Anchors the inner end of a spiral spring to the shin side of a prosthetic knee. Heights are along the knee axis, from the middle of the joint.
- Mounting plate: a hexagonal hole, 10 mm across flats, from 15.75 to 22.7, then a Ø14.2 counterbore.
- Spring: strip 1.9 mm thick, from height 24.7 to 33.7. Its straight tang, 8.5 mm long, crosses the axis. It then bends away with an inside radius of 2.65 mm and coils from an inside radius of 7.03 mm, outward and clockwise as seen from the cover.
- A cover begins at height 34.1.
- Torque 3.2 to 6.1 N·m, always in the sense that winds the spring tighter. The fitter must be able to choose the starting angle in steps.
- Sweat and damp can reach it.
- One per leg, 1,500 legs a year.

Damp and a small turned shape suggest stainless 303, which cuts easily. A hexagon 9.96 mm across flats drops into the plate, carries the torque and gives six starting angles. It is 6.2 mm long and stops short of the hole's inner end. A Ø14 collar above it sits in the counterbore and lifts the spring to its height.

Two horns, 9 mm tall, stand on the collar with a 2 mm slot between them for the tang. The long horn's corner is rounded to R2.6, so the strip bends round it and then lies on the Ø14 surface. The other horn covers only the tang's far half. The spring always pulls one way, so nothing presses on the quadrant left out.

Across 8 mm of tang, 6.1 N·m makes about 0.8 kN. At half height that bends the short horn's foot to roughly 160 MPa.

The part in FreeCAD (millimetres):

```python
"""Spring arbor."""

import math

import FreeCAD as App
import Part
from FreeCAD import Vector

LEAD = 0.4  # lead-in chamfer of seats and spigots
SLIP = 0.02
ARBOR_FLATS = 10
SPRING_W = 9
SPRING_BEND = 3.6
SPRING_Z = 24.7
ARBOR_D = 14
ARBOR_Z = (16.5, SPRING_Z + SPRING_W)
ARBOR_SEAT = 22.7
SPRING_SLOT_W = 2


def arbor_hexagon(play=0.0):
    """It carries the spring's torque, and clocks its preload."""
    r = (ARBOR_FLATS / 2 - play) / math.cos(math.pi / 6)
    points = [
        Vector(r * math.cos(i * math.pi / 3), r * math.sin(i * math.pi / 3), 0)
        for i in range(6)
    ]
    return Part.Face(Part.makePolygon(points + points[:1]))


def arbor_horns():
    """The two sides of the tang's slot: the eye turns round the long one."""
    r = ARBOR_D / 2
    y = SPRING_SLOT_W / 2
    x = math.sqrt(r**2 - y**2)

    # short side, a quarter of the circle less the slot
    a, b, c = Vector(-x, y, 0), Vector(0, y, 0), Vector(0, r, 0)
    middle = Vector(-r * math.sqrt(0.5), r * math.sqrt(0.5), 0)
    short = Part.Wire([
        Part.LineSegment(a, b).toShape(),
        Part.LineSegment(b, c).toShape(),
        Part.Arc(c, middle, a).toShape(),
    ])

    # long side, its corner at +x rounded for the spring's bend
    bend = SPRING_BEND - y
    centre = Vector(math.sqrt((r - bend)**2 - (y + bend)**2), -y - bend, 0)
    up = Vector(0, 1, 0)
    out = centre * (1 / (r - bend))
    halfway = up + out
    halfway.normalize()
    a, b, c = Vector(-x, -y, 0), out * r, centre + up * bend
    long = Part.Wire([
        Part.Arc(a, Vector(0, -r, 0), b).toShape(),
        Part.Arc(b, centre + halfway * bend, c).toShape(),
        Part.LineSegment(c, a).toShape(),
    ])
    return [Part.Face(short), Part.Face(long)]


low, high = ARBOR_Z
seat = arbor_hexagon(SLIP).translated(Vector(0, 0, low))
seat = seat.extrude(Vector(0, 0, ARBOR_SEAT - low))
seat = seat.makeChamfer(LEAD, [e for e in seat.Edges if e.BoundBox.ZMax < low + 0.01])
disc = Part.makeCylinder(ARBOR_D / 2, SPRING_Z - ARBOR_SEAT, Vector(0, 0, ARBOR_SEAT))
horns = [
    face.translated(Vector(0, 0, SPRING_Z)).extrude(Vector(0, 0, high - SPRING_Z))
    for face in arbor_horns()
]

result = disc.multiFuse([seat] + horns).removeSplitter()
Part.show(result)
```
